A drag chain feeds wires and an air tube to a moving dispensing head. This arm ties the chain's moving end to the head's saddle.

Heights are from the rail's bed, distances outward from the saddle's side face.

- Saddle side: two M4 threads 12 mm apart along the travel, at height 28. The saddle's top is at 40.
- Chain: 27 mm wide, centre line 20 mm out. The top of its end link is at height 91 to 92. It is held from above by two M3 screws, 8 mm apart across the chain.
- Travel 101 mm, back and forth all day. Allow 5 N in any direction from chain and leads.
- Dry indoor air, inside the housing.
- Quantity: 200 a year.

The chain's end sits 64 mm above the saddle's threads and 20 mm to the side, so the shape is a tall L. One laser-cut strip of 2 mm 5052, bent once at R2, does it without a tool of its own.

The wall is 73 mm high and 26 mm wide, with two 4.5 mm holes for the saddle screws. The flange turns outward above the chain, its underside at height 92. It runs 33.5 mm out, which is exactly the chain's outer edge, and has two 3.4 mm holes at 16 and 24 mm.

The worst pull is outward: 5 N at 64 mm puts 320 N·mm into the wall at the screws. Across their holes 17 x 2 mm is left, so the stress is about 28 MPa, far below what 5052 takes. Along the travel the wall is loaded edgewise, where it is stiffer still. The blank is tumbled to take off its sharp edges; inside the housing it needs no coating.

CAD program (FreeCAD, mm):

```python
"""Head chain arm, drawn upside down: z = 0 is the flange's top face, 94 above the rail's bed, and z runs down; y = 0 is the saddle's side face."""

import math

import FreeCAD as App
import Part
from FreeCAD import Vector

SCREW_H = 28
SADDLE_W = 50
CHAIN, HEAD_CHAIN = (11, 22, 7, 16, 18, 17), (15, 27, 10, 20, 38, 20)
CHAIN_OFFSET = 42.5
CHAIN_HOLES = 8
CHAIN_GAP = 1
ARM_W = 26
ARM_T = 2
ARM_PITCH = 12
RIGHT = Vector(1, 0, 0)
BACK = Vector(0, 1, 0)
UP = Vector(0, 0, 1)


def chain_height(size):
    """From the bed to the underside of what carries the moving end."""
    return size[0] + 2 * size[4] + CHAIN_GAP


def angle(width, foot, height, thickness, radius):
    """A sheet with one bend: the foot runs along y, the wall up z."""
    def point(y, z):
        return Vector(-width / 2, y, z)

    def line(start, end):
        return Part.LineSegment(point(*start), point(*end)).toShape()

    def bend(r):
        mid = centre - r * math.sqrt(0.5)
        return Part.Arc(point(centre - r, centre), point(mid, mid), point(centre, centre - r)).toShape()

    centre = radius + thickness
    profile = Part.Wire([
        bend(radius + thickness),
        line((centre, 0), (foot, 0)),
        line((foot, 0), (foot, thickness)),
        line((foot, thickness), (centre, thickness)),
        bend(radius),
        line((thickness, centre), (thickness, height)),
        line((thickness, height), (0, height)),
        line((0, height), (0, centre)),
    ])
    return Part.Face(profile).extrude(RIGHT * width)


size = HEAD_CHAIN

drop, reach = chain_height(size) + ARM_T - SCREW_H, CHAIN_OFFSET - (SADDLE_W + CHAIN[1]) / 2 + size[1]
arm = angle(ARM_W, reach, drop + 7, ARM_T, ARM_T)

holes = []
for side in (-1, 1):
    screw = Vector(side * ARM_PITCH / 2, -ARM_T / 2, drop)
    holes.append(Part.makeCylinder(4.5 / 2, 2 * ARM_T, screw, BACK))
    pin = Vector(0, reach - size[1] / 2 + side * CHAIN_HOLES / 2, -ARM_T / 2)
    holes.append(Part.makeCylinder(3.4 / 2, 2 * ARM_T, pin, UP))

result = arm.cut(holes)
Part.show(result)
```
